Where a welding robot's torch hose leaves the forearm for the wrist, it passes a cast port 48 mm wide and 76 mm high with 20 mm corners. We need a part that narrows this port against spatter and dust and keeps the hose off the cast edge. Measured from the port's centre, the 24 mm hose runs on the centre line and swings up and down over almost the full height as the wrist bends. A 4 mm cable runs beside it, 15 mm to the left as one looks from the forearm toward the wrist. The port lies in a flat wall between two cheeks 100 mm apart, with 4 mm fillets in the corners. Four 14 mm screwdriver holes also open in this wall, 36 mm to either side of the centre and 28 mm above and below it, and must be closed too. Oil mist is present. Quantity: 300 a year.

The hose moves up and down but hardly sideways, so the opening can be a tall slot. I make it 30 mm wide and 72 mm high with 12 mm corners. It is set 2.5 mm to the left, because the cable lies on that side; hose and cable each keep 0.5 mm at the edges.

The slot stands inside the port all round, by 2 mm above and below and by 6.5 and 11.5 mm at the sides. The hose therefore meets a soft edge before it can reach metal.

NBR sheet of 3 mm stands the oil and gives way when the hose leans on it. A simple knife die cuts it in one stroke.

The outline is 92 x 100 mm. The width is what stays flat between the two fillets, and it leaves a land of 22 mm at the sides and 12 mm above and below the port. That covers the four screwdriver holes and is enough to glue it on, with no more holes to drill in the casting.

The model, in CadQuery:

```python
"""Hose apron. The origin is the port's centre, on the wall; x points to the left as one looks toward the wrist, y up, and z toward the wrist."""

import cadquery as cq


def prism(x0, x1, y0, y1, radius, height):
    return (
        cq.Workplane("XY", origin=(x0, y0, 0))
        .box(x1 - x0, y1 - y0, height, centered=False)
        .edges("|Z")
        .fillet(radius)
    )


APRON, APRON_HOLE, APRON_T = (-46, 46, -50, 50, 8), (-12.5, 17.5, -36, 36, 12), 3  # the torch hose swings in its slot as the wrist bends

apron = prism(*APRON, APRON_T).cut(prism(*APRON_HOLE, APRON_T))

result = apron
```
